A 13 kg battery, 168 mm wide and 260 mm long with 8 mm corner radii, stands on the steel floor of a rental tug and must not slide in any direction when the lorry that carries the tug brakes at 1 g; a strap already holds it down. Design the piece that locates one end of it, two per tug and 200 a year, so that the battery still lifts straight out. The floor has M6 threads 40 mm each side of the battery's centreline, 11 mm beyond its end face, and two 20 mm posts stand 65 mm each side of that line with their axes 34 mm beyond the face.

Braking at 1 g pushes with 13 x 9.81 = 128 N, which two M6 screws hold easily. The shape matters more than the strength.

A flat U, laser-cut from 8 mm S235, stops the end face with its back and both flanks with its 24 mm legs. The legs are 170 mm apart inside, which gives the battery 1 mm of play each side. The inner corners are rounded 4 mm, less than the battery's 8 mm, so they don't touch its corners.

At 8 mm high, the chock lets go of the battery after a short lift. Its back is 20 mm deep, enough for the 6.6 mm holes on its middle line, and with 1 mm of end play it stays 3 mm clear of the posts. There is nothing to bend, and the same piece turned round serves the other end.

The model, in build123d:

```python
"""Battery chock. The origin lies on the floor, on the battery's centreline and 1 mm beyond its end face; the legs point to -y."""

from build123d import *

SIDES = (1, -1)
UP = (0, 0, 1)
CLEAR = {3: 3.4, 4: 4.5, 5: 5.5, 6: 6.6, 8: 9, 10: 11}
BATTERY = (168, 260, 211)
BATTERY_PLAY, CHOCK_W, CHOCK_T = 1, 20, 8


def outline(corners):
    """A face through corners (u, v) or (u, v, radius)."""
    face = Face(Wire.make_polygon([c[:2] for c in corners]))
    for u, v, *radius in corners:
        if radius:
            face = face.fillet_2d(radius[0], [face.vertices().sort_by_distance((u, v, 0))[0]])
    return face if face.normal_at().Z > 0 else -face


def both_sides(half):
    return half + [(-u, *rest) for u, *rest in reversed(half)]


def along_z(face, start, end, mode=Mode.ADD):
    extrude(Plane.XY.offset(start) * face, end - start, dir=(0, 0, 1), mode=mode)


def seats(points, way=UP, across=None):
    """Places whose z points out of the work."""
    return [Location(Plane(p, x_dir=across, z_dir=way)) for p in points]


def drill(places, d, depth=16):
    with Locations(*places):
        Hole(d / 2, depth)


CHOCK_HOLES = seats([(s * 40, CHOCK_W / 2, CHOCK_T) for s in SIDES])

inner, leg = BATTERY[0] / 2 + BATTERY_PLAY, 24
with BuildPart() as chock:
    along_z(outline(both_sides([(inner, 0, 4), (inner, -leg, 2), (inner + 10, -leg, 2), (inner + 10, CHOCK_W, 8)])), 0, CHOCK_T)
    drill(CHOCK_HOLES, CLEAR[6])

result = chock.part
```
